This bolt locks a turning vise body to its base. Its head rides in a circular T-slot of 92 mm mean radius: throat 18 mm wide, lip 10 mm thick, room below the lip 28 wide and 12 high. It enters from underneath through a 36 mm hole, and must slide past that hole later without catching.

Above the lip come 15 mm of vise body, a 3 mm washer and a standard M16 nut, 14.8 mm high. The nut is tightened to 80 Nm, which gives about 25 kN, and there is no way to hold the head with a spanner. The body is turned many times a week, in coolant. Each vise has two, so we use 6,000 a year.

At 6,000 a year I have the bolt cold headed from 23MnB4 with a rolled thread, then hardened and blackened. The M16 shank carries 25 kN over 157 mm² of thread, about 160 N/mm².

The head is 25 mm square, with its corners rounded to 32 mm. That passes the 36 mm entry, and it cannot spin in a slot 28 mm wide, so the nut can be tightened from above alone. It is 9 mm thick, which leaves 3 mm of drop when slack. It takes about 27 mm of 16 mm bar to form, a modest upset.

The lower corners are chamfered 2.5 mm, so a slack head rides over the entry's rim. The shank is 43 mm long. Lip, body, washer and nut add up to 42.8 mm, so the nut is filled and the end lies almost flush.

The part in FreeCAD (millimetres):

```python
"""T-bolt."""

import FreeCAD as App
import Part
from FreeCAD import Vector

T_BOLT_D, T_BOLT_L, T_HEAD_W, T_HEAD_D, T_HEAD_H, T_HEAD_CHAMFER = 16, 43, 25, 32, 9, 2.5  # a slack head rides over the entry's rim


def level(shape, z):
    return [e for e in shape.Edges if abs(e.BoundBox.ZMin - z) + abs(e.BoundBox.ZMax - z) < 0.01]


head = Part.makeCylinder(T_HEAD_D / 2, T_HEAD_H, Vector(0, 0, -T_HEAD_H))
head = head.makeChamfer(T_HEAD_CHAMFER, level(head, -T_HEAD_H))
head = head.common(Part.makeBox(T_HEAD_W, T_HEAD_W, T_HEAD_H, Vector(-T_HEAD_W / 2, -T_HEAD_W / 2, -T_HEAD_H)))

shank = Part.makeCylinder(T_BOLT_D / 2, T_BOLT_L)
shank = shank.makeChamfer(1.5, level(shank, T_BOLT_L))

result = head.fuse(shank).removeSplitter()
Part.show(result)
```
